Design the moving disc of a small check valve. It admits air to a vacuum pump's cell and shuts when the cell's pressure rises.

- Datum: the flat face of a brass seat, with a 6.5 mm mouth on the valve's horizontal axis.
- The disc slides in a 14 mm bore in iron. The bore narrows to 12 mm at a shoulder 7 mm from the datum; this shoulder stops the disc.
- A spring of 5.9 mm inside diameter, 22 mm free length and 0.04 N/mm presses on the disc's back. Its far end rests 24 mm from the datum.
- The valve should open at 25 mbar.
- Fully open, it must pass air through at least twice the area of the 4 mm metering bore ahead of it.
- It works in oil mist at up to 100 °C.
- One per pump, 400 pumps a year.

Thickness settles two things here. At 4 mm the disc has 7 - 4 = 3 mm of travel, and the spring is squeezed from 22 to 20 mm. That gives 0.08 N on the 33 mm² mouth, or 25 mbar.

A round disc would shut off the 12 mm passage when it reached its shoulder. So three flats, 4.2 mm from the axis, leave 32 mm² open there, 2.5 times the metering bore. They still overlap the seat's mouth by 0.95 mm. The three lands between them guide the disc in its bore and meet the shoulder.

I turn it from PTFE, which slides on iron with little friction and seals on brass without a separate facing, and cut the flats afterwards. The lands lie on a 13.7 mm circle. PTFE grows about 13.7 x 0.00013 x 80 = 0.14 mm when hot, and the 0.3 mm of play covers that.

A pilot of 5.6 x 2 mm centres the spring.

The model, in build123d:

```python
"""Ballast disc. Three lands guide and stop it, its flats leave 32 mm2 for the air, and a pilot centres the spring"""

from build123d import *

BALLAST_DISC_D = 14
BALLAST_DISC_T = 4
BALLAST_PILOT = (5.6, 2)
BALLAST_FLAT = 4.2
Z = Vector(0, 0, 1)
UP = (Align.CENTER, Align.CENTER, Align.MIN)


def facing(point, way, x_dir=None):
    """The place at a point whose z points along way."""
    return Plane(origin=point, x_dir=x_dir, z_dir=way).location


def bosses(points, way, d, length, mode=Mode.ADD):
    with Locations(*[facing(p, way) for p in points]):
        Cylinder(d / 2, length, align=UP, mode=mode)


def along_z(sketch, z0, z1, mode=Mode.ADD):
    extrude(Plane.XY.offset(z0) * sketch, z1 - z0, dir=Z, mode=mode)


def ballast_disc_outline():
    with BuildSketch() as outline:
        Circle(BALLAST_DISC_D / 2 - 0.15)
        RegularPolygon(BALLAST_FLAT, 3, major_radius=False, mode=Mode.INTERSECT)
    return outline.sketch


with BuildPart() as part:
    along_z(ballast_disc_outline(), 0, BALLAST_DISC_T)
    bosses([(0, 0, BALLAST_DISC_T)], Z, *BALLAST_PILOT)

result = part.part
```
